- Carries a 460 V transformer's seven terminals and guides nine leads to them.
- Positions in mm, seen from the front: x from the unit's middle, height h from the row of cable bolts.
- Terminals: x ±140, ±100, ±20, 60; two 4 mm rivets each, h 29 and 43. Spanners must reach the cable bolts from behind.
- Support: two earthed brackets behind, 32 wide; M6 bolts at x ±174, h 110.
- Leads passing through, 3.7 thick: x −100, 20, 140 at h 92; x 50, 60, 70 at h 106. 3.1 thick: x −140 at h 134; x −20, 100 at h 120.
- Cable ties, 3.6 wide: x −80, 40 at h 78; 23, 97 at h 106; −70, 50 at h 120; −100, −5, 85 at h 134.
- Room: 404 between earthed shelves; taps start at h 163.
- Load: 100 N outward on a cable bolt.
- Dry room, 40 °C.
- 500 yearly.

Everything on this board is located by holes, so it is a flat piece of laminate, sawn from strip and drilled in a jig. GPO-3 insulates the terminals from each other and from the earthed brackets, and it resists tracking.

The board is 380 × 130 × 6 mm. Its length leaves 12 mm to each shelf. Its lower edge stops 18 mm above the cable bolts, so a spanner can reach their heads from behind. The upper edge leaves about 7 mm of laminate above the highest tie holes.

Thickness follows from the cable pull. If only the 32 mm strip at one bracket resists it, the stress at the bolt hole is 100 × 110 / (25.4 × 6² / 6) ≈ 72 MPa. GPO-3 breaks at roughly 120 MPa. A 4 mm board would reach 162 MPa on the same basis.

Each lead has its own 6 mm hole, which keeps the leads apart and lets their sleeving through. Each tie has two 4.3 mm holes, 10 mm apart, one above and one below its lead. The rivets use the same 4.3 mm drill.

The model, in OpenSCAD:

```openscad
// Terminal board, lying on its back: x as in the brief, y up from the lower edge, which is 18 above the cable bolts.
// Heights named Z are from the unit's underside, with the cable bolts at 132.

$fn = 96;

M6_HOLE = 6.6;
LEG_PITCH = 120;
BOARD_L = 380;
BOARD_H = 130;
BOARD_T = 6;
BOARD_Z = 150;
BRACKET_X = 174;
BOARD_BOLT_Z = 242;
TERMINAL_X = 20;
LUG_Z = 132;
TERMINAL_RIVETS = [29, 43];
RIVET_HOLE = 4.3;
NEUTRAL_X = 60;
// rows of the terminal board, so that no lead lies on another
LINK_Z = 210;
OUTPUT_Z = 224;
STAR_Z = 238;
DELTA_ZS = [266, 252, 252];
// a hole for each lead, and two for each tie
FEED_HOLE = 6;
STAR_PITCH = 10;
CABLE_TIE_SPAN = 10;
// by coil
DELTA_TIE_XS = [[-100, -5, 85], [-70], [50]];
NEUTRAL_TIE_XS = [[-80, 40], [23], [97]];
SIDES = [-1, 1];
LEG_XS = [-LEG_PITCH, 0, LEG_PITCH];
TERMINAL_XS = concat([for (s = SIDES) for (x = LEG_XS) x + s * TERMINAL_X], [NEUTRAL_X]);  // H1, H2, H3, X1, X2, X3, X0
BOARD_RIVETS = [for (x = TERMINAL_XS) for (z = TERMINAL_RIVETS) [x, LUG_Z + z]];
BOARD_BOLTS = [for (s = SIDES) [s * BRACKET_X, BOARD_BOLT_Z]];
OUTPUT_FEEDS = [for (x = LEG_XS) [x + TERMINAL_X, OUTPUT_Z]];
NEUTRAL_FEEDS = [for (s = [-1, 0, 1]) [NEUTRAL_X + s * STAR_PITCH, STAR_Z]];
DELTA_FEEDS = [for (i = [0:2]) [LEG_XS[i] - TERMINAL_X, DELTA_ZS[i]]];
NEUTRAL_ZS = [LINK_Z, STAR_Z, STAR_Z];
CABLE_TIE_XS = concat(DELTA_TIE_XS, NEUTRAL_TIE_XS);
CABLE_TIE_ZS = concat(DELTA_ZS, NEUTRAL_ZS);
CABLE_TIE_HOLES = [
    for (i = [0:len(CABLE_TIE_XS) - 1])
        for (x = CABLE_TIE_XS[i])
            for (s = SIDES)
                [x, CABLE_TIE_ZS[i] + s * CABLE_TIE_SPAN / 2]
];

module holes(places, d) {
    for (p = places)
        translate(p)
            circle(d = d);
}

linear_extrude(height = BOARD_T)
    difference() {
        translate([-BOARD_L / 2, 0])
            square([BOARD_L, BOARD_H]);
        translate([0, -BOARD_Z]) {
            holes(concat(BOARD_RIVETS, CABLE_TIE_HOLES), RIVET_HOLE);
            holes(BOARD_BOLTS, M6_HOLE);
            holes(concat(OUTPUT_FEEDS, NEUTRAL_FEEDS, DELTA_FEEDS), FEED_HOLE);
        }
    }
```
